- Minute hand for a large wall clock, read against hour marks that end 152 mm from the pivot. The rim's front starts at radius 245.
- Fits a movement shaft: 3.5 mm in diameter with two flats 2.8 mm apart, 0.4 mm long above a shoulder. An M2.5 thread continues to 3 mm above the shoulder and takes a cap nut 5.5 mm across, which must clamp the hand.
- The movement is rated at 1.5 N mm, so the hand must be nearly balanced.
- For that, a steel disc of 2.2 g, 21 mm across and 0.8 mm thick, is glued to its back, centred 58.5 mm from the pivot on the side away from the tip.
- The hour hand turns 3.3 mm behind the shoulder.
- Indoors; 20,000 a year.

Weight decides this hand. At 187 mm it reaches well past the hour marks, and even in 0.5 mm aluminium it pulls with 1.24 N mm, most of what the movement can turn. The steel disc gives 0.0213 N × 58.5 mm = 1.25 N mm the other way, so almost nothing is left. Its seat is a round tail 22.6 mm across, which hides the disc from the front.

The blade is a spade shape that narrows to a rounded tip of 0.9 mm radius. The hub, 21 mm wide, has a hole of 3.6 mm with flats 2.9 mm apart, 0.1 mm over the shaft. The flats turn the hand. The sheet is 0.1 mm thicker than they are long, so the nut presses on the hand and not on the end of the flats.

The hand is flat, so one stroke of a compound die pierces and blanks it. It is then painted black.

CAD program (OpenSCAD, mm):

```openscad
// Minute hand.

$fn = 96;

HAND_T = 0.5;
TAIL_AT = -58.5;
TAIL_R = 11.3;
TAIL_ANGLE = 60;
TAIL = [[[3.6, -45], [4, -41], [4.8, -38.5]], [[2.4, -33.5], [1.3, -26], [1.2, -13.5]]];
MINUTE_BLADE = [
    [[7.5, -8], [10.5, 1], [8.5, 11], [4.8, 26], [2, 53], [3.3, 76], [6.7, 94.5]],
    [[3.6, 97.5], [4.4, 102]],
    [[8.5, 106], [10.5, 112], [8.5, 119], [4.8, 130], [2, 148], [0.9, 186]]
];
SEAT_PLAY = 0.1;  // of the hand on the shaft's flats
MINUTE_SEAT = 3.5;
MINUTE_FLATS = 2.8;
SPLINE_STEPS = 16;  // between two points of a spline

function last(list) = list[len(list) - 1];
function reverse(list) = [for (i = [len(list) - 1 : -1 : 0]) list[i]];

// Points of an arc about [0, y], without its start.
function arc(y, r, from, to) =
    let (steps = ceil($fn * abs(to - from) / 360))
    [for (i = [1 : steps])
        let (a = from + (to - from) * i / steps)
        [r * cos(a), y + r * sin(a)]];

// Distance along the chords to each point.
function chord_lengths(p) =
    [for (i = 0, s = 0; i < len(p);
          s = s + (i + 1 < len(p) ? norm(p[i + 1] - p[i]) : 0), i = i + 1) s];

function divided(p, t, i, j) =
    i == j ? p[i] : (divided(p, t, i + 1, j) - divided(p, t, i, j - 1)) / (t[j] - t[i]);

// Tangent at the first point, of the polynomial through the first four (or three) points.
function end_tangent(p, t) =
    divided(p, t, 0, 1)
    + (t[0] - t[1]) * (divided(p, t, 0, 2)
    + (len(p) > 3 ? (t[0] - t[2]) * divided(p, t, 0, 3) : [0, 0]));

// Tangents that keep the curvature continuous: elimination, then back substitution.
function sweep(p, t, i) =
    i == 0 ? [end_tangent(p, t), 0] :
    let (
        back = sweep(p, t, i - 1),
        g = t[i] - t[i - 1],
        h = t[i + 1] - t[i],
        d = 2 * (g + h) - h * back[1],
        r = 3 * (h / g * (p[i] - p[i - 1]) + g / h * (p[i + 1] - p[i]))
    )
    [(r - h * back[0]) / d, g / d];

function tangent(p, t, i) =
    i == len(p) - 1 ? end_tangent(reverse(p), reverse(t)) :
    let (s = sweep(p, t, i))
    s[0] - s[1] * tangent(p, t, i + 1);

// Points of a cubic spline through p, without its start.
function spline(p) =
    let (
        t = chord_lengths(p),
        m = [for (i = [0 : len(p) - 1]) tangent(p, t, i)]
    )
    [for (i = [0 : len(p) - 2], k = [1 : SPLINE_STEPS])
        let (u = k / SPLINE_STEPS, v = 1 - u, h = t[i + 1] - t[i])
        v * v * (1 + 2 * u) * p[i] + u * u * (3 - 2 * u) * p[i + 1]
        + h * u * v * (v * m[i] - u * m[i + 1])];

// Continues a path with one spline per run.
function add_runs(path, runs, i = 0) =
    i == len(runs) ? path :
    add_runs(concat(path, spline(concat([last(path)], runs[i]))), runs, i + 1);

// A spade hand that points to twelve, with a round tail for the counterweight.
module hand_outline(blade) {
    tip = last(last(blade));
    width = tip[0];
    length = tip[1];
    tail = concat([[0, TAIL_AT - TAIL_R]], arc(TAIL_AT, TAIL_R, -90, TAIL_ANGLE));
    half = concat(add_runs(tail, concat(TAIL, blade)), arc(length, width, 0, 90));
    polygon(concat(half, [for (i = [len(half) - 2 : -1 : 1]) [-half[i][0], half[i][1]]]));
}

// The two flats of an I-shaft.
module shaft_seat(play) {
    intersection() {
        circle(d = MINUTE_SEAT + play);
        square([MINUTE_FLATS + play, 2 * MINUTE_SEAT], center = true);
    }
}

linear_extrude(height = HAND_T)
    difference() {
        hand_outline(MINUTE_BLADE);
        shaft_seat(SEAT_PLAY);
    }
```
